The left part of a sideboard's worktop angles back by 7.5 degrees, and this piece finishes its front edge and the outer corner. Take the board's front corner nearest the middle as datum: from there the 22 mm thick board's angled edge runs 400 mm to its left end. At the datum the piece meets the middle strip, 28 mm wide, with an 11 mm bevel on top and 5 mm radii on the bevel's lower edge and the underside. At the board's left end a straight strip 12 mm wide, of the same section, covers the side from the board's front corner back to the wall. A 1 mm veneer covers all the tops. People walk past this corner at hip height or below, so it must not be sharp. 400 are needed each year.

Both neighbours fix the section, so the real choices are the corner and the two joints. I make the piece in solid teak, routed and glued on, because the corner is cut from its full thickness.

The outer corner gets a 30 mm radius in plan. On the side it runs out 0.4 mm ahead of the joint with the straight strip, so the whole curve lies in this piece and the side strip stays a plain length. A larger radius would run into that strip.

Past the board's corner, the back is cut parallel to the wall. The side strip can then butt against it with a square-sawn end. The inner end is mitred at 3.75 degrees, half the turn, and shares a 150 mm radius with the middle strip.

The part in CadQuery (millimetres):

```python
"""Worktop corner lipping left. Its back is cut square where it passes the board's corner and meets the end lipping.

The origin is on the underside, where the finished front edges would meet without their 150 mm radius.
The board's front corner nearest the middle lies at x = -1.8, y = 28; the piece runs from there towards -x.
"""

from math import cos, radians, tan
import cadquery as cq

LEFT = -1
T = 18
HALF = 740  # half the width of the case
CANT = 7.5  # the outer bays angle back
SLOPE, COS, MITRE = tan(radians(CANT)), cos(radians(CANT)), tan(radians(CANT / 2))
SLAB_T, LIP_BEVEL, LIP_R, KINK_R = 22, 11, 5, 150
DEPTH, KINK, CORNER = 480, 345, 30
FRONT, END = 28, 12  # the lippings' widths


def mould_edge(part):
    """Bevel and round nose on all edges but the back."""
    part = part.faces(">Z").edges("not >Y").chamfer(LIP_BEVEL)
    for z in (SLAB_T - LIP_BEVEL, 0):
        part = (
            part.edges()
            .filter(lambda e: abs(e.Center().z - z) < 0.01 and e.Center().y < -0.1)
            .fillet(LIP_R)
        )
    return part


def moulded():
    """The worktop as a whole."""
    tip = HALF + END
    short = DEPTH - (tip - KINK) * SLOPE
    whole = (
        cq.Workplane("XY")
        .polyline([(-tip, 0), (-tip, -short), (-KINK, -DEPTH), (KINK, -DEPTH), (tip, -short), (tip, 0)])
        .close()
        .extrude(SLAB_T)
    )
    whole = whole.edges("|Z").edges(">>Y[1]").fillet(CORNER)
    whole = whole.edges("|Z").edges("<Y").fillet(KINK_R)
    return mould_edge(whole)


s = LEFT

w, far = FRONT, (HALF - KINK) / COS + FRONT * SLOPE
corners = [(-T * MITRE, -T), (far + 2 * T, -T), (far + 2 * T, w - 2 * T * SLOPE), (far, w), (w * MITRE, w)]

# The length of the moulded front edge that lies within `corners`, with x along the outer bay
lipping = cq.Workplane("XY").polyline([(s * x, y) for x, y in corners]).close().extrude(2 * SLAB_T, both=True)

result = (
    moulded()
    .translate((-s * KINK, DEPTH, 0))
    .rotate((0, 0, 0), (0, 0, 1), -s * CANT)
    .intersect(lipping)
)
```
